A short shaft turns the brush roller of a robot vacuum. The user pulls the roller off endways to clear hair, so the drive must slip apart and find its way back without tools.

Measure from the roller's end face, positive away from the roller. The roller has a hexagonal socket, 6.3 mm across flats at its mouth, 6.2 mm at its bottom and 4.9 mm deep. A sintered bush with a 4 mm bore lies from 0.2 to 8.2 mm. An acetal belt pulley with a 3.52 mm bore lies from 8.4 to 16.7 mm, and the case's cover begins at 17.2 mm. The shaft goes in from the roller's side and must not come out toward it.

It runs at 1,070 rpm with 0.05 N m, and 0.16 N m at a jam, among dust and hair. Order quantity: 50,000 a year.

A hexagon, a bearing length and a grip for the pulley all fit on one piece of wire, so I have it cold-headed in C10C steel and nickel plated. At this number heading wastes no bar and needs no milling of flats.

The hexagon is 6 mm across flats and 4.4 mm long, with full corners over 3.7 mm. It has 0.3 mm of play at the socket's mouth and 0.2 mm where its flats end, and does not touch the bottom. Its shoulder stops the shaft at the bush. The shank is 3.97 mm, for 0.03 mm of running play.

Beyond the bush it steps down to 3.6 mm and is knurled. This end passes through the bush unharmed and then bites into the pulley, which holds the shaft in. At a jam the 3.6 mm section sees 16 × 160 / (π × 3.6³) = 17 MPa in torsion, which is low for this steel.

The hexagon's end is a 45° cone down to 5.5 mm diameter, formed in the heading. With a sharp end, the roller would go on only when held within 0.15 mm of centre and turned to within about 5° of the flats. The cone enters the socket at any angle and from up to 0.4 mm off centre, but it does not turn the roller: the corners, 6.9 mm across, wait at the mouth until the user has turned the roller by hand, by less than 60°, and it slides home.

The part in build123d (millimetres):

```python
"""Drive shaft. z = 0 is the roller's end face, and +z points into the roller, against the brief's direction."""

from functools import cache
from build123d import *

DRAFT = 0.6
SHAFT_D = 4
SHAFT_PLAY = 0.03
KNURL_D = 3.6
ROLLER_END_X = 75.4
GEAR_CASE_X = 77
GEAR_CASE_DEPTH = 15.6
BELT_U = 7.4
DRIVE_AF = 6
DRIVE_L = 4.4
DRIVE_TIP_D = 5.5  # the small end of the hexagon's lead-in cone


def outline(points, r=1.5, grow=0):
    turn = sum(a[0] * b[1] - a[1] * b[0] for a, b in zip(points, points[1:] + points[:1]))
    with BuildSketch() as sketch:
        Polygon(*(points if turn > 0 else points[::-1]), align=None)
        if r:
            fillet(sketch.vertices(), r)
        if grow:
            offset(amount=grow)
    return sketch.face()


def hexagon(across, sides=6):
    with BuildSketch() as sketch:
        RegularPolygon(across / 2, sides, major_radius=False)
    return sketch.face()


def drafted(face, z0, z1, draft=DRAFT, on=Plane.XY):
    """The outline as it is at z0, narrowing toward z1."""
    way = (0, 0, abs(z1 - z0))
    solid = Solid.extrude_taper(face, way, draft) if draft else Solid.extrude(face, way)
    return (solid if z1 > z0 else solid.mirror(Plane.XY)).moved(on.location * Pos(0, 0, z0))


def pad(face, z0, z1, draft=DRAFT, on=Plane.XY, mode=Mode.ADD):
    add(drafted(face, z0, z1, draft, on), mode=mode)


def section(profile, start=0):
    """An (r, z) profile, upright at that angle from +x."""
    return outline(profile, 0).moved(Rot(0, 0, start) * Plane.XZ.location)


def turned(profile, mode=Mode.ADD, start=0, arc=360):
    revolve(section(profile, start), Axis.Z, arc, mode=mode)


def shank(length, knurled, play=SHAFT_PLAY):
    """A shaft below z = 0, with a lead-in on its stepped end."""
    r, end = (SHAFT_D - play) / 2, KNURL_D / 2
    return [(0, -length), (end - 0.3, -length), (end, 0.5 - length), (end, knurled - length), (r, knurled + 0.3 - length), (r, 0)]


DRIVE_SHAFT_L, DRIVE_GRIP = GEAR_CASE_X - ROLLER_END_X + GEAR_CASE_DEPTH - 1, GEAR_CASE_DEPTH - BELT_U - 0.4


@cache
def make_drive_shaft():
    with BuildPart() as shaft:
        turned([*shank(DRIVE_SHAFT_L, DRIVE_GRIP), (0, 0)])
        pad(hexagon(DRIVE_AF), 0, DRIVE_L, 0)
        tip = DRIVE_TIP_D / 2
        turned([(tip - 1, DRIVE_L + 1), (tip + 1, DRIVE_L - 1), (tip + 1, DRIVE_L + 1)], Mode.SUBTRACT)  # lead-in of 45 degrees for the roller's socket
    return shaft.part


result = make_drive_shaft()
```
